Each end of a drone's wooden tailplane carries an upright fin plate, and this part joins the two. We use two per craft, 50 a year.

Datum: the tailplane's leading edge at its tip, mid-thickness; y aft, mm.
- Tailplane section: 12 thick with a round nose, flat from y 6 to 72, tapering to 2 thick at y 132.
- Two M4 bolts go down through the tailplane at y 34 and 64, 16 in from the tip. The bolt heads are 7.6 across.
- The fin plate is 8 mm plywood, square to the tailplane. It reaches 139 above and 147 below, and will be bonded on.
- A side gust puts about 20 N on the fin plate.
- The same part should serve left and right.
- Rain, sun and salt spray.

A wooden tip can't hold screws in its end grain, so the shoe slips over the tailplane as a sleeve 26 mm deep, with a wall above and below but open at front and rear, and is bolted through it. The sleeve follows the section with 0.1 mm of gap and at least 2.5 mm of wall. It covers y 22 to 100, which takes in both bolts.

The outer end is a closed flange, 78 × 64 × 2.5 mm, with about 4,900 mm² for the adhesive. A gust tries to fold the flange at the sleeve, so three gussets 2 mm thick brace it above and below. They stand clear of the bolt heads. A tapering socket with gussets would need a costly mould, while in PA12 powder it prints in one piece without supports. It is the same above and below the middle, so turned over it fits the other side. Paint protects it from the sun.

The model, in OpenSCAD:

```openscad
// Tip shoe. x points outboard from the tailplane's tip, y aft and z up from mid-thickness; the leading edge, the brief's datum, lies at y = 950.

$fn = 96;
eps = 0.01;

CLEAR_4 = 4.5;  // ISO 273 clearance hole for M4

STAB_HALF = 264;
STAB_Y = [950, 1082];
STAB_T = 12;
SHOE_DEPTH = 26;
SHOE_WALL = 2.5;
SHOE_ENDS = [972, 1050];
SHOE_FLANGE = 32;
SHOE_BOLTS = [for (y = [984, 1014]) [STAB_HALF - 16, y]];
SHOE_HALF = STAB_T / 2 + 0.1 + SHOE_WALL;

module window(x0, x1, y0, y1, radius = 10) {
    translate([x0 + radius, y0 + radius])
        offset(r = radius)
            square([x1 - x0 - 2 * radius, y1 - y0 - 2 * radius]);
}

// Extrudes a profile drawn in y and z along x, from x0 to x1
module along_x(x0, x1) {
    translate([x0, 0, 0])
        rotate([90, 0, 90])
            linear_extrude(x1 - x0)
                children();
}

module stabiliser_section() {
    nose = STAB_Y[0];
    tail = STAB_Y[1];
    half = STAB_T / 2;
    hull() {
        translate([nose + half, 0]) circle(half);
        polygon([
            [nose + half, -half], [nose + 72, -half], [tail, -1],
            [tail, 1], [nose + 72, half], [nose + half, half]
        ]);
    }
}

module gusset() {
    rotate([90, 0, 0])
        linear_extrude(2, center = true)
            polygon([
                [0, 10 - SHOE_FLANGE], [eps, 10 - SHOE_FLANGE],
                [eps, SHOE_FLANGE - 10], [0, SHOE_FLANGE - 10],
                [-SHOE_DEPTH, SHOE_HALF - 1], [-SHOE_DEPTH, 1 - SHOE_HALF]
            ]);
}

module shoe() {
    difference() {
        union() {
            along_x(0, SHOE_WALL)
                window(SHOE_ENDS[0], SHOE_ENDS[1], -SHOE_FLANGE, SHOE_FLANGE);
            along_x(-SHOE_DEPTH, eps)
                window(SHOE_ENDS[0], SHOE_ENDS[1], -SHOE_HALF, SHOE_HALF, 1);
            // gussets
            for (y = [SHOE_ENDS[0] + 3, SHOE_ENDS[0] + 27, SHOE_ENDS[1] - 20])
                translate([0, y, 0]) gusset();
        }

        // socket for the stabiliser's tip
        along_x(-SHOE_DEPTH - eps, 0)
            offset(r = 0.1) stabiliser_section();

        // bolt holes
        for (p = SHOE_BOLTS)
            translate([p[0] - STAB_HALF, p[1], 0])
                cylinder(d = CLEAR_4, h = 2 * SHOE_HALF + 0.4, center = true);
    }
}

shoe();
```
